Two of these carry a drone's spray tank under the flat bottom plate of its frame. Each takes two of the tank's four bosses. Along the part, from its middle:

- Bosses: 18 mm across, M5 thread, at ±50 mm. Their tops lie 6 mm below the plate.
- The plate has M5 nuts at ±112 mm. The screws go in from below, with the tank already attached.
- The tank's side reaches out to 94 mm and blocks the way to anything above it.
- Nothing may stand between this part and the plate.
- Full tank: 11.4 kg. A hard landing makes it pull at 5 g, so 140 N on each boss.
- Spilled pesticide runs over it.
- 1,000 a year.

The gap of 6 mm and four holes in a line point to plain flat stock: 20 x 6 mm 6061-T6, sawn to 240 mm, drilled in a jig and anodised.

The ends reach past the tank, so a straight driver gets to the M5 screws at ±112 mm. Their heads clear the tank's side by about 13 mm.

At the bosses the screws go in from the top, where the bar lies flat on the plate. Those holes are countersunk to 11.4 mm, and the heads sink below the surface.

The countersunk hole is also the weakest section. Each boss pulls 140 N at 62 mm from the end screw, which gives 8.7 N m. With the hole taken out, about 67 mm³ of section modulus is left, so the stress is 130 MPa. 6061-T6 yields at about 275 MPa, a factor of two.

CAD program (FreeCAD, mm):

```python
"""Tank bar. Stays on the tank. Its ends reach past the tank's walls and are screwed to the bottom plate from below."""

import FreeCAD as App
import Part
from FreeCAD import Vector

M5_CLEAR = 5.5
BAR = (20, 240, 6)
HANGER_V = 50
BAR_SCREW_V = 112
HANGER_SINK = 11.4

part = Part.makeBox(*BAR, Vector(-BAR[0] / 2, -BAR[1] / 2, 0))
for s in (-1, 1):
    # A 90 degree countersink is as deep as its radius
    sink = HANGER_SINK / 2
    part = part.cut(Part.makeCylinder(M5_CLEAR / 2, BAR[2], Vector(0, s * HANGER_V, 0)))
    part = part.cut(Part.makeCone(0, sink, sink, Vector(0, s * HANGER_V, BAR[2] - sink)))
for s in (-1, 1):
    part = part.cut(Part.makeCylinder(M5_CLEAR / 2, BAR[2], Vector(0, s * BAR_SCREW_V, 0)))

result = part
Part.show(result)
```
